Two small motors lie inside a robot's forearm and drive the wrist by belts along its outer sides. Each needs a mounting plate, the same for both: 600 a year.

Datum: the forearm's machined side face, centred on its motor window; x along the forearm. The belt leans 7 or 8° from x.
- The window is 48 mm along x and 44 mm across. Motor and plate go in from outside.
- The face has four M4 threads, 24 mm apart along x and 56 mm across.
- The motor's face lies 9 mm inside the datum: 40 mm frame, Ø30 spigot, four M3 threads on Ø46.
- The belt runs 5 to 14 mm outside the datum, with 1 mm of side play to each flange of its pulley, and is 25 mm across overall. Its pulley, Ø27 over the flanges, starts 3 mm outside, with a Ø16 hub behind it.
- The belt has a fixed length and needs 3 mm of adjustment. Peak pull is about 69 N.

The motor has to sit below the face while its plate bolts on top of it. So the piece is a stepped block: a 42 × 66 × 3 mm plate outside, and a 42 mm square step that goes 9 mm into the window. I mill it from 6061, as the motor's seat must be square to the face.

A 4 mm plate would stay 1 mm under the belt only while the belt runs midway between its pulley's flanges. Against the inner flange the belt lies 4 mm outside the datum, and would rub on it. So the plate is 3 mm thick, which leaves 1 mm even there. A Ø30 bore runs right through; it centres the motor's spigot and gives room for the pulley's hub and inner flange.

The M3 heads are sunk 5 mm, below the plate's surface. The four M4 holes are slots, 3 mm longer than wide, so the motor slides along x to tension the belt. The step has 3 mm of room at each end of the window, twice the 1.5 mm it moves either way.

The model, in build123d:

```python
"""Wrist motor plate."""

import math
from collections import namedtuple
from build123d import *

CLEAR = {3: 3.4, 4: 4.5, 5: 5.5, 6: 6.6, 8: 9, 10: 11, 12: 13.5, 16: 18}
COUNTERBORE = {3: 6, 4: 8, 5: 10, 6: 11, 8: 15, 10: 18, 12: 20}
LEAD_IN = 0.5


def circle_of(d, count, start=0, at=(0, 0)):
    return angles_on(d, [start + 360 * k / count for k in range(count)], at)


def angles_on(d, angles, at=(0, 0)):
    return [(at[0] + d / 2 * math.cos(math.radians(a)), at[1] + d / 2 * math.sin(math.radians(a))) for a in angles]


def corners_of(a, b, at=(0, 0)):
    return [(at[0] + i * a / 2, at[1] + j * b / 2) for i, j in ((1, 1), (-1, 1), (-1, -1), (1, -1))]


Servo = namedtuple("Servo", "frame corner flange stator brake length cap spigot circle hole shaft out key end rotor")
SERVO_40 = Servo(40, 54, 6, 66, 92, 112, 38, 30, 46, 3, 8, 25, 0, 0, 21)
TENSION = 3  # how much longer than wide the slots are that tension a belt
PRONG_FACE = 70
MOTOR_PLATE = (42, 66, 3)  # thin enough to clear a belt that runs against its pulley's inner flange
MOTOR_PLATE_SCREWS = (24, 56)
WRIST_MOTOR_FACE = 61
UNIT = {"x": Vector(1, 0, 0), "y": Vector(0, 1, 0), "z": Vector(0, 0, 1)}
ACROSS = {"x": Plane.YZ, "y": Plane.XZ, "z": Plane.XY}
CENTRE = [(0, 0)]


def point(axis, at, t):
    """The point at t on the line along axis; at gives the two other coordinates in order."""
    return Vector({"x": (t, *at), "y": (at[0], t, at[1]), "z": (*at, t)}[axis])


def spot(axis, at, t, way=1):
    """A place on that line whose z points along it, or against it."""
    return Plane(point(axis, at, t), ACROSS[axis].x_dir, UNIT[axis] * way).location


def spots(axis, places, t, way=1):
    return [spot(axis, at, t, way) for at in places]


def outline(corners):
    """A face from corners (x, y) or (x, y, radius)."""
    points, runs = [Vector(c[0], c[1]) for c in corners], []
    for k, corner in enumerate(corners):
        here, radius = points[k], corner[2] if len(corner) > 2 else 0
        back, on = (points[k - 1] - here).normalized(), (points[(k + 1) % len(points)] - here).normalized()
        half = math.radians(back.get_angle(on)) / 2
        if radius:
            leg = radius / math.tan(half)
            runs.append((here + back * leg, here + (back + on).normalized() * radius * (1 / math.sin(half) - 1), here + on * leg))
        else:
            runs.append((here,))
    edges = []
    for run, after in zip(runs, runs[1:] + runs[:1]):
        if len(run) == 3:
            edges.append(Edge.make_three_point_arc(*run))
        if (after[0] - run[-1]).length > 1e-6:
            edges.append(Edge.make_line(run[-1], after[0]))
    return Face(Wire(edges))


def centred(width, height, radius=0, at=(0, 0)):
    return [(*corner, radius) for corner in corners_of(width, height, at)]


def prism(corners, axis, start, end, draft=0, edge=0, mode=Mode.ADD):
    """Extrudes an outline along an axis, with draft and a rounded far edge if given."""
    place = Pos(UNIT[axis] * start) * ACROSS[axis].location
    way = UNIT[axis] * math.copysign(1, end - start)
    face = place * outline(corners)
    face = face if face.normal_at().dot(way) > 0 else -face
    solid = extrude(face, abs(end - start), dir=way, taper=draft, mode=Mode.PRIVATE).solid()
    if edge:
        solid = solid.fillet(edge, max(solid.faces(), key=lambda f: f.center().dot(way)).edges())
    add(solid, mode=mode)
    return solid


def turned(profile, axis="z", places=CENTRE, edge=0, mode=Mode.ADD):
    """Revolves a profile of (diameter, along) or (diameter, along, radius); edge breaks its square outside corners."""
    profile = [p for p, before in zip(profile, profile[-1:] + profile) if p[:2] != before[:2]]
    points = [Vector(p[0] / 2, p[1]) for p in profile]
    turn = sum(a.cross(b).Z for a, b in zip(points, points[1:] + points[:1]))
    corners = []
    for k, here in enumerate(points):
        a, b = (here - points[k - 1]).normalized(), (points[(k + 1) % len(points)] - here).normalized()
        if edge and here.X and abs(a.dot(b)) < 1e-6 and a.cross(b).Z * turn > 0:
            corners += [tuple(here - a * edge)[:2], tuple(here + b * edge)[:2]]
        else:
            corners.append((here.X, here.Y, *profile[k][2:]))
    solid = revolve(Plane.XZ * outline(corners), Axis.Z, mode=Mode.PRIVATE).solid()
    add([solid.moved(place) for place in spots(axis, places, 0)], mode=mode)


def steps(outside, inside=()):
    """A turned profile from runs of (diameter, from, to), both listed the same way."""
    rim = [(d, t) for d, *ends in outside for t in ends]
    bore = [(d, t) for d, *ends in inside for t in ends] or [(0, rim[0][1]), (0, rim[-1][1])]
    return rim + bore[::-1]


def counterbore(d, start, seat_at, end, axis="z", places=CENTRE, mode=Mode.SUBTRACT):
    """The hole for a cap screw of size d whose head lies at seat_at."""
    turned(steps([(COUNTERBORE[d], start, seat_at), (CLEAR[d], seat_at, end)]), axis, places, mode=mode)


def seat(runs, axis="z", at=(0, 0), pilots=(0,)):
    """A stepped bore; the runs that take a spigot, bearing or seal have a lead-in."""
    profile = [(0, runs[0][1])]
    for k, (d, start, end) in enumerate(runs):
        mouth = [(d + 2 * LEAD_IN, start), (d, start + math.copysign(LEAD_IN, end - start))] if k in pilots else [(d, start)]
        profile += [*mouth, (d, end)]
    turned(profile + [(0, runs[-1][2])], axis, [at], mode=Mode.SUBTRACT)


def motor_holes(servo, at=(0, 0), turn=0):
    return circle_of(servo.circle, 4, 45 + turn, at)


def slot_at(at, width):
    return centred(width + TENSION, width, width / 2, at)


(width, height, thick), depth = MOTOR_PLATE, WRIST_MOTOR_FACE - PRONG_FACE
with BuildPart() as part:
    prism(centred(width, height, 4), "z", 0, thick)
    prism(centred(width, width, 4), "z", depth, 0)
    seat([(SERVO_40.spigot, depth, thick)])
    counterbore(3, thick, -2, depth, places=motor_holes(SERVO_40))
    for at in corners_of(*MOTOR_PLATE_SCREWS):
        prism(slot_at(at, CLEAR[4]), "z", 0, thick, mode=Mode.SUBTRACT)

result = part.part
```
